At the nose of a reacher, one jaw stands still while the other closes on it.

- It mounts on the end of a channel 14 mm high and 9.6 mm wide inside, with a 1.2 mm web. Datum: the channel's end and the web's outer face; "up" is toward the open side.
- Two 3 mm rivets, 12.5 and 29.5 mm behind the end and 7.5 mm up, squeeze the channel's walls.
- The moving jaw is 9 mm wide. Its tip lands 10 mm ahead of the end and 19.5 mm up, and its toothed face then lies over the channel's end.
- A cord roller begins 55 mm behind the end.
- It holds a magnet rod, 4 mm in diameter and 12 mm long, which must touch pins on the floor.
- It shares a 4.5 N object with the moving jaw and gets knocked on floors.
- We need 50,000 a year.

The nose takes knocks and the tongue takes rivets, and one PP moulding does both. The nose block is 13.2 mm wide and covers the channel's end. Behind it a tongue, 9.2 mm wide, runs 37 mm into the channel, past both rivets.

Solid, it would be thick and sink, so one slide cores it from the web's side. The ribs left between the hollows stand beside the rivets and carry their squeeze.

Fourteen teeth, 0.9 mm high, run along the top of the tongue, with a ledge under them that is wider than the channel's inside. At the front the nose rises to a lip, just ahead of where the moving tip lands.

The magnet lies across the nose, 17.5 mm ahead of the channel's end. Its flank stands about 0.5 mm out of the front face, so pins touch bare metal. Heat-staked lips close over its two ends. The front also has a small round bump, and the side a slit.

CAD program (FreeCAD, mm):

```python
"""Fixed jaw."""

from math import copysign, radians, sin, tan
import FreeCAD as App
import Part
from FreeCAD import Vector

DRAFT, FIT_DRAFT, EDGE_R = 1, 0.6, 0.6
WALL = 2.2  # of the hollow moulding
PLAY = 0.2  # each side of the tongue in the channel, and under tongue and ledge
CHANNEL_H = 14
TIP_R = 0.4
CHANNEL_W, CHANNEL_WALL = 12, 1.2
INSIDE = CHANNEL_W / 2 - CHANNEL_WALL
NOSE_RIVET_1, NOSE_RIVET_2 = (12.5, 7.5), (29.5, 7.5)
MOULDED_HOLE = 3.2
NOSE_X, RAIL_L = -19, 37
NOSE = [(NOSE_X, -0.2, EDGE_R), (0, -0.2, 0), (0, 18.5, EDGE_R), (-13.5, 18.5, 9), (NOSE_X, 22.5, 0)]
RAIL_FRONT = [(NOSE_X, 23, 0), (-17.7, 22.4, 0), (-16.6, 23.3, 0), (-15.3, 21.3, 0), (-12, 19.5, 0)]
RAIL_TEETH, RAIL_TOOTH_COUNT, RAIL_TOOTH_H = [(-4.4, 19.5), (7, 19.6), (13, 18.8), (19, 17.3), (26, 16.9), (33.5, 18.2)], 14, 0.9
RAIL_HORN = [(35.7, 20.8, 0.5), (RAIL_L, 19.8, 0.5)]
LEDGE_L, LEDGE_Y, LEDGE_HALF = 36, 16.5, 5  # a ledge runs under the teeth
NOSE_CORES = [(-14.2, -2.2, 4.4, 16.3), (0, 8.5, 2.4, 17.2), (10, 15, 2.4, 16.3), (16.5, 25.5, 2.4, 14.5), (27, 33, 2.4, 14.5)]
SLIT_AT, SLIT_L, SLIT_W, SLIT_ANGLE = (3.2, 15.3), 3.6, 1.2, 50
BUMP_Y, BUMP_R, BUMP_H = 12.3, 3.6, 1.2
MAGNET_AT, STAKE_D = (-17.5, 5.5), 3.3  # a staked lip closes over each end of the magnet
NOSE_HALF = 6.6
MAGNET_L = 12
MAGNET_SEAT = 4.1


def directions(corners, k):
    """Corner k and the unit directions into it and out of it."""
    before, at, after = [Vector(*corners[i % len(corners)][:2]) for i in (k - 1, k, k + 1)]
    return at, (at - before).normalize(), (after - at).normalize()


def outline(corners, z=0):
    """A closed wire at height z through corners (x, y, radius)."""
    path = []
    first = end = None
    for k, (_, _, r) in enumerate(corners):
        at, into, out = directions(corners, k)
        at.z = z
        back = into * -1
        half = back.getAngle(out) / 2
        start = at + back * (r / tan(half))
        if k:
            path.append(Part.LineSegment(end, start))
        else:
            first = start
        end = at + out * (r / tan(half))
        if r:
            middle = at + (back + out).normalize() * (r / sin(half) - r)
            path.append(Part.Arc(start, middle, end))
    path.append(Part.LineSegment(end, first))
    return Part.Wire([piece.toShape() for piece in path])


def drafted(corners, height):
    """A profile on the parting plane, its corners counterclockwise, drawn up with draft."""
    inset = height * tan(radians(DRAFT))
    top = []
    for k, (_, _, r) in enumerate(corners):
        at, into, out = directions(corners, k)
        turn = into.cross(out).z
        p = at + (out - into) * (inset / turn)
        top.append((p.x, p.y, r - copysign(inset, turn) if r else 0))
    return Part.makeLoft([outline(corners), outline(top, height)], True, True)


def rectangle(x1, x2, y1, y2, r=0):
    """Corners of a rectangle, counterclockwise."""
    return [(x1, y1, r), (x2, y1, r), (x2, y2, r), (x1, y2, r)]


def cored(d, depth):
    """A moulded hole, d at the parting plane and wider toward both faces."""
    wide = d / 2 + depth * tan(radians(FIT_DRAFT))
    lower = Part.makeCone(wide, d / 2, depth, Vector(0, 0, -depth))
    return lower.fuse(Part.makeCone(d / 2, wide, depth))


def teeth(roots, count, height):
    """Corners of evenly spaced teeth that stand to the left of a curve through roots."""
    curve, steps = Part.BSplineCurve(), 2 * count
    curve.interpolate([Vector(*p) for p in roots])
    line, length = curve.toShape(), curve.length()
    corners = []
    for k in range(steps + 1):
        u = curve.parameterAtDistance(length * k / steps, curve.FirstParameter)
        p, t = line.valueAt(u), line.tangentAt(u)
        h = height * (k % 2)
        corners.append((p.x - t.y * h, p.y + t.x * h, 0))
    return corners


def nose_cores():
    """The hollows of the fixed jaw, open toward the web."""
    cores = []
    for start, end, half, top in NOSE_CORES:
        core = drafted(rectangle(start, end, -half, half, WALL / 2), top + WALL)
        core.Placement = App.Placement(Vector(0, -WALL, 0), App.Rotation(Vector(1, 0, 0), -90))
        cores.append(core)
    return cores


tongue = [(RAIL_L, CHANNEL_WALL + PLAY, EDGE_R), (NOSE_X, CHANNEL_WALL + PLAY, 0)]
rail = RAIL_FRONT + teeth(RAIL_TEETH, RAIL_TOOTH_COUNT, RAIL_TOOTH_H) + RAIL_HORN + tongue
ledge = drafted(rectangle(-WALL, LEDGE_L, CHANNEL_H + PLAY, LEDGE_Y), LEDGE_HALF)
jaw = drafted(NOSE, NOSE_HALF)
tip = max(jaw.Faces, key=lambda face: face.CenterOfMass.z)
jaw = jaw.makeFillet(TIP_R, tip.Edges)
jaw = jaw.fuse(drafted(rail[::-1], INSIDE - PLAY)).fuse(ledge).removeSplitter()
jaw = jaw.fuse(jaw.mirror(Vector(0, 0, 0), Vector(0, 0, 1)))
jaw = jaw.fuse(Part.makeSphere(BUMP_R, Vector(NOSE_X + BUMP_R - BUMP_H, BUMP_Y, 0)))
jaw = jaw.cut(nose_cores())

rivet_holes = [
    Part.makeCylinder(MOULDED_HOLE / 2, 4 * NOSE_HALF, Vector(x, y, -2 * NOSE_HALF))
    for x, y in (NOSE_RIVET_1, NOSE_RIVET_2)
]
magnet_seat = cored(MAGNET_SEAT, MAGNET_L / 2).translated(Vector(*MAGNET_AT))
stake_hole = Part.makeCylinder(STAKE_D / 2, 4 * NOSE_HALF, Vector(*MAGNET_AT, -2 * NOSE_HALF))

a, r = (SLIT_L - SLIT_W) / 2, SLIT_W / 2
slit_outline = Part.Wire([
    Part.Arc(Vector(a, -r), Vector(a + r, 0), Vector(a, r)).toShape(),
    Part.LineSegment(Vector(a, r), Vector(-a, r)).toShape(),
    Part.Arc(Vector(-a, r), Vector(-a - r, 0), Vector(-a, -r)).toShape(),
    Part.LineSegment(Vector(-a, -r), Vector(a, -r)).toShape(),
])
slit = Part.Face(slit_outline).extrude(Vector(0, 0, 2 * NOSE_HALF))
slit.Placement = App.Placement(Vector(*SLIT_AT, -NOSE_HALF), App.Rotation(Vector(0, 0, 1), SLIT_ANGLE))

jaw = jaw.cut(rivet_holes).cut(magnet_seat).cut(stake_hole).cut(slit)

result = jaw
Part.show(result)
```
